A gripper finger touches a plastic moulding through a thin rubber face. The rubber wears, so it is bonded to a backing that can be changed on site: this part.

- Seat: a flat strip on a 6 mm thick aluminium finger, 35 mm long and 11 mm wide. M3 threads lie on its centreline, 9.5 and 28.5 mm from one end.
- Rubber: 1 mm thick, covering the backing except for a 7 mm hole over each screw, so that the screws can be reached with the rubber bonded on.
- The rubber's face must stand 3.5 mm off the finger.
- Countersunk M3 × 8 screws. Their heads must stay below the backing's surface, and their tips must not come through the finger.
- Load: up to 32 N, pressing on the face.
- Mouldings up to 70 °C.
- 20 a year.

3.5 mm less 1 mm of rubber leaves a 2.5 mm backing. The part is flat, so it is laser cut from aluminium 6061-T6 sheet, 35 × 11 mm, and then countersunk.

The thickness suits the screws. A countersink 6.9 mm wide goes 1.75 mm deep and leaves 0.75 mm of straight hole beneath. The head sits 0.09 mm under the surface, and with the rubber on top it is 1.09 mm away from the moulding. An 8 mm screw then reaches 5.6 mm into the 6 mm finger.

About 2 mm of metal remains on each side of a countersink. The load only presses the backing flat against the finger, so it needs no ribs or extra stiffness.

It is black anodised.

The part in FreeCAD (millimetres):

```python
"""Medium pad. The end that the screws' places are measured from is at y = -4; the rubber goes on the top face."""

import FreeCAD as App
import Part
from FreeCAD import Vector

CLEAR = {2: 2.4, 2.5: 2.9, 3: 3.4, 4: 4.5, 5: 5.5, 6: 6.6}
SINK_D = 6.9
HEAD_L = 11
HEAD_H = 62
SLOT_Y = (-18.5, -4)
PAD_T = 2.5
PADS = {"Long": (-HEAD_H / 2, HEAD_H / 2, (-22, 0, 22)), "Medium": (SLOT_Y[1], HEAD_H / 2, (5.5, 24.5)), "Short": (-HEAD_H / 2, SLOT_Y[0], (-24.5,))}


def through(d, depth, top):
    return Part.makeCylinder(d / 2, depth, top - Vector(0, 0, depth))


def countersunk(depth, top):
    sink_h = (SINK_D - CLEAR[3]) / 2
    sink = Part.makeCone(CLEAR[3] / 2, SINK_D / 2, sink_h, top - Vector(0, 0, sink_h))
    return through(CLEAR[3], depth, top).fuse(sink)


def box_between(x, y, z):
    return Part.makeBox(x[1] - x[0], y[1] - y[0], z[1] - z[0], Vector(x[0], y[0], z[0]))


def both(size):
    return -size / 2, size / 2


size = "Medium"

low, high, screws = PADS[size]
part = box_between(both(HEAD_L), (low, high), (0, PAD_T))
for y in screws:
    part = part.cut(countersunk(PAD_T, Vector(0, y, PAD_T)))

result = part.removeSplitter()
Part.show(result)
```
